This is the bottom plate of a walking robot's torso, which ties the two pelvis plates to the torso's frames. All positions are from the torso's midline, y aft. Side walls: inner faces at x = ±49.6. Front and rear faces: y = -57 and 60. The frames stand on the floor with flanges 16 mm deep, over x = ±33, threaded M2.5 at (±27, -47) and (±27, 50).

The pelvis plates lap under it from x = ±32 outward. Their countersunk M2.5 screws come up from below at x = ±40, y = -48, 0 and 38, and need threads here. A terminal block, 17 x 12 mm, stands on top at (27, 34) with one M2.5 screw from above. When the robot stands on one leg at 8 kg, that side's pelvis plate pushes up with about 140 N, shared by its three screws. We build five robots a year, and weight matters.

The floor is flat, so it is laser-cut from 1.9 mm 5052 and needs no fold. That sheet is too thin for a good M2.5 thread, so the seven threads are press nuts in 4.2 mm holes. Six sit on top for the pelvis screws. The terminal block's nut goes underneath, where x = 27 keeps it clear of the pelvis plate that starts at 32.

The plate spans 97 mm between the frames' screws. With 47 N at each pelvis screw, the bending at mid-span is about 1.4 N m. If only the 20 mm strip beside the window carried it, that would be about 115 MPa, against some 190 at yield, and the pelvis plate below helps.

A window of 58 x 38 mm saves 11 g. It starts where the front flange ends and stops short of the laps. The frame screws get 3.1 mm holes, and the 98.8 mm width leaves 0.2 mm at each wall.

CAD program (CadQuery, mm):

```python
"""Torso floor."""

import cadquery as cq

T = 1.9  # the 2 mm sheet in the shop's gauge
FLANGE, FLANGE_HOLE = 16, 10  # a flange with press nuts, and their row, from the outer face
FLOAT = 3.1  # coarse M2.5 clearance, where a hole meets one across a fold
NUT_HOLE = 4.2  # for self-clinching nuts and standoffs
HALF = 51.5
FRONT = -57
BACK = 60
INNER = HALF - T
FRAME_Y = (FRONT + FLANGE_HOLE, BACK - FLANGE_HOLE)
LID_X = 27
LID_SCREWS = [(x, y) for x in (-LID_X, LID_X) for y in FRAME_Y]
LAP_SCREW_X = 40
LAP_Y = (-48, 0, 38)
TERMINAL_AT = (27, 34)


def both(points):
    """The points and their mirror images across x = 0."""
    return [(s * x, y) for x, y in points for s in (1, -1)]


def band(width, y0, y1, r):
    """A plate about x = 0 from y0 to y1, with corner radius r."""
    return (
        cq.Workplane("XY")
        .center(0, (y0 + y1) / 2)
        .rect(width, abs(y1 - y0))
        .extrude(T)
        .edges("|Z")
        .fillet(r)
    )


FLOOR_NUTS = [*both([(LAP_SCREW_X, y) for y in LAP_Y]), TERMINAL_AT]

floor = (
    band(2 * INNER - 0.4, FRONT, BACK, 2)
    .faces(">Z")
    .workplane(origin=(0, 0, 0))
    .pushPoints(LID_SCREWS)
    .hole(FLOAT)
    .pushPoints(FLOOR_NUTS)
    .hole(NUT_HOLE)
    .cut(band(58, FRONT + FLANGE, -3, 5))  # lightening window
)

result = floor
```
